A cast box on the rear of a robot's base holds the cable connectors. Its flat cover needs a seal against hosing and dust, at 0 to 55 °C and with some oil about.

The box's rim is 170 by 136 mm outside, with 10 mm corner radii and walls 6 mm thick. Four M5 screws stand 150 by 116 mm apart, each in a round boss 15 mm across that fills the corner. The cover is 4 mm aluminium sheet and is held by those screws alone. Connectors and their nuts need the opening as free as the rim allows. The cover comes off for service, so the seal should survive being opened. Quantity: 600 a year.

A flat gasket of soft closed-cell NBR sponge, 3 mm thick, follows the rim. NBR stands oil, but a solid gasket 1.2 mm thick wouldn't seal the long sides against hosing. To squeeze solid NBR (about 4 MPa) from 1.2 to 1 mm takes at least 0.67 MPa, or 4 N on each millimetre of the strip. Between screws 150 mm apart, that would bow half the cover (68 x 4 mm) by 5 x 4 x 150⁴ / (384 x 70,000 x 363) = 1.0 mm, five times the squeeze.

The gasket's screw holes are 8 mm wide and take four steel sleeves, 8 mm across with a 5.5 mm bore and 2 mm long, that stop the cover. Squeezed to 2 mm, the sponge presses with about 0.1 MPa, which bows the cover by only 0.16 mm and leaves 0.84 mm of squeeze midway between the screws. The M5 x 16 screws still reach 10 mm into the bosses.

The outline is the rim's own, 170 by 136 mm. The opening is 158 by 124 mm, so the strip is 6 mm wide and lies fully on the walls. At the corners the opening is cut off at 45°, 18 mm along each side. That keeps about 3 mm of rubber inside each 8 mm screw hole, and the boss carries it.

The gasket is cut in one stroke on a steel-rule die. Its inner corners are rounded by 3 mm so that it doesn't tear there when it is lifted off.

The part in build123d (millimetres):

```python
"""Junction gasket."""

from collections import namedtuple
from types import SimpleNamespace as Sizes
from build123d import *

PORT_W = 170
PORT_H = 136
JUNCTION_BOX = Sizes(w=PORT_W, h=PORT_H, depth=70, mount=(100, 104), boss=0)
BOX_WALL = 6
BOX_SCREW_IN = 10
GASKET_T = 3  # closed-cell NBR sponge, free; steel sleeves in the screw holes stop the cover at 2
SLEEVE_D = 8
HERE = Location()


def outline(points, r=0, z=0):
    """A flat face through the points, its corners rounded by r."""
    face = Face(Wire.make_polygon([(x, y, z) for x, y in points]))
    return face.fillet_2d(r, face.vertices()) if r else face


def oblong(w, h, r=0, z=0):
    return outline([(-w / 2, -h / 2), (w / 2, -h / 2), (w / 2, h / 2), (-w / 2, h / 2)], r, z)


def circle(d):
    return Face(Wire.make_circle(d / 2))


def turned(profile, at=HERE):
    """A solid of revolution about z from corners (radius, z) or (radius, z, corner radius)."""
    face = Face(Wire.make_polygon([(p[0], 0, p[1]) for p in profile]))
    for r, z, round_by in (p for p in profile if len(p) > 2):
        face = face.fillet_2d(round_by, [face.vertices().sort_by_distance((r, 0, z))[0]])
    return Solid.revolve(face, 360, Axis.Z).moved(at)


def grid(dx, dy, z=0, at=HERE, nx=2, ny=2):
    return [at * Pos(dx * (i - (nx - 1) / 2), dy * (j - (ny - 1) / 2), z) for i in range(nx) for j in range(ny)]


Cut = namedtuple("Cut", "name at d depth bore over fit boss", defaults=(0, 0, 0, False, False))


def pilot_drill(hole):
    """Diameter and full depth of the drill that opens a hole."""
    if hole.kind == "tap":
        core = hole.d - hole.pitch
        return (round(core + 0.01, 1) if core < 13 else round(core * 2) / 2), hole.depth + 3 * hole.pitch
    return (round(hole.d - (0.2 if hole.d <= 13 else 0.5), 1), hole.depth + 2) if hole.kind == "ream" else (hole.d, hole.depth)


def machining(features):
    """The metal that holes and cuts take away."""
    tools = []
    for f in features:
        r = f.d / 2
        if isinstance(f, Cut):
            mouth = [(r, -0.8), (r + 0.8, 0)] if f.fit else [(r, f.over)]
            tools.append(turned([(f.bore / 2, -f.depth), (r, -f.depth), *mouth, (f.bore / 2, f.over)], f.at))
            continue
        drill, depth = pilot_drill(f)
        floor = [(0, -depth)] if f.kind == "flat" else [(0, -depth - 0.3 * drill)] + [(drill / 2, -depth), (drill / 2, -f.depth)] * (drill < f.d)
        tools.append(turned([*floor, (r, -f.depth), (r, f.over), (0, f.over)], f.at))
    return tools


Plate = namedtuple("Plate", "face t work edge", defaults=((), 0))


def pierced(face, *holes):
    """The face less round holes (diameter, places)."""
    return face.cut(*(circle(d).moved(at) for d, places in holes for at in places)).face()


def lid_screws(box, z=0, at=HERE):
    return grid(box.w - 2 * BOX_SCREW_IN, box.h - 2 * BOX_SCREW_IN, z, at)


def gasket(box):
    a, b, cut = box.w / 2 - BOX_WALL, box.h / 2 - BOX_WALL, 18
    opening = outline([(a, b - cut), (a - cut, b), (cut - a, b), (-a, b - cut), (-a, cut - b), (cut - a, -b), (a - cut, -b), (a, cut - b)], 3)
    return Plate((pierced(oblong(box.w, box.h, 10), (SLEEVE_D, lid_screws(box))) - opening).face(), GASKET_T)


JUNCTION_GASKET = gasket(JUNCTION_BOX)
plate = JUNCTION_GASKET

with BuildPart() as part:
    extrude(plate.face, amount=plate.t, dir=(0, 0, 1))
    if plate.edge:
        chamfer([edge for face in part.faces().filter_by(Plane.XY) for edge in face.outer_wire().edges()], plate.edge)
    if plate.work:
        add(machining(plate.work), mode=Mode.SUBTRACT)

result = part.part
```
